We need the floor of a small tracked vehicle, two a year. It closes the underside and carries the motor controllers. Measure x rearward from the middle axle and y from the centre plane, right positive.

The side walls' inner faces are at y = ±117 mm and end at x = 339. Three 10 mm square cross bars lie on the floor at x = 82, 264.25 and 286.75, each with M4 holes at y = 0 and ±96. Four controllers, 65 × 58 mm and 110 g each, are centred at (136, ±62) and (208, ±62), with M3 threads 25 mm either side in x. Six M3 posts stand at (97, ±104), (190, ±104) and (245, ±33).

A gear case hangs through floor level on the left, beyond y = −83 and forward of x = 65. At floor level the swinging arm reaches back to x = 27. Stair edges will strike the underside with up to the vehicle's weight, 120 N.

One flat sheet does the job: 2 mm 6061-T6, laser cut, about 0.38 kg. Every hole is a plain clearance hole, so nothing needs machining after the cut. The cross bars on top stiffen the sheet, and nine M4 holes tie it to them.

The sheet is 233 mm wide, which leaves 0.5 mm at each wall. Its front edge is at x = 32, 5 mm behind the arm's reach there. The front left corner is cut away to x = 76 and y = −82, so the gear case can hang past it.

Eight M3 holes take the controllers and six the posts, all screwed from below. The longest unsupported stretch is 172 mm between the first two cross bars, so a stair edge there may dent the sheet. That needs a test with the controllers fitted.

CAD program (build123d, mm):

```python
"""Belly."""

from build123d import *

def both(x, y=0):
    return [(-x, y), (x, y)]


def four(x, y, centre=(0, 0)):
    return [(centre[0] + i * x, centre[1] + j * y) for i in (-1, 1) for j in (-1, 1)]


SIDES = (-1, 1)
CLEAR = {3: 3.4, 4: 4.5}
TAIL_X = 339
WINDOW_R = 2
BELLY_T, BELLY_FRONT, BELLY_NOTCH = 2, 32, (76, 82)  # the notch clears the tilt drive
FRONT_CROSS_X = 82
CROSS_HOLES_Y = (-96, 0, 96)
SHEET_T = 2
TRAY_POSTS = [(x, s * y) for x, y in ((97, 104), (190, 104), (245, 33)) for s in SIDES]
CONTROLLERS = four(36, 62, (172, 0))
CONTROLLER_SCREWS = both(25)
RACK_X = 252
RACK_BAY = 20.5
CROSS_X = [FRONT_CROSS_X, *[RACK_X + (k + 0.5) * (RACK_BAY + SHEET_T) + SHEET_T / 2 for k in (0, 1)]]
DECK_HALF = 116.5


def outline(points, plane=Plane.XY):
    with BuildSketch(plane) as sketch:
        with BuildLine():
            Polyline(points, close=True)
        make_face()
    return sketch.sketch


def about(centre, points):
    return [(centre[0] + x, centre[1] + y) for x, y in points]


BELLY_OUTLINE = [(BELLY_FRONT, -BELLY_NOTCH[1]), (BELLY_NOTCH[0], -BELLY_NOTCH[1]), (BELLY_NOTCH[0], -DECK_HALF), (TAIL_X, -DECK_HALF), (TAIL_X, DECK_HALF), (BELLY_FRONT, DECK_HALF)]
BELLY_SCREWS = [(x, y) for x in CROSS_X for y in CROSS_HOLES_Y]
CONTROLLER_HOLES = [p for centre in CONTROLLERS for p in about(centre, CONTROLLER_SCREWS)]

with BuildPart() as belly:
    with BuildSketch() as shape:
        add(outline(BELLY_OUTLINE))
        fillet(shape.vertices(), WINDOW_R)
    extrude(amount=BELLY_T)
    with Locations(BELLY_SCREWS):
        Hole(CLEAR[4] / 2)
    with Locations(TRAY_POSTS + CONTROLLER_HOLES):
        Hole(CLEAR[3] / 2)

result = belly.part
```
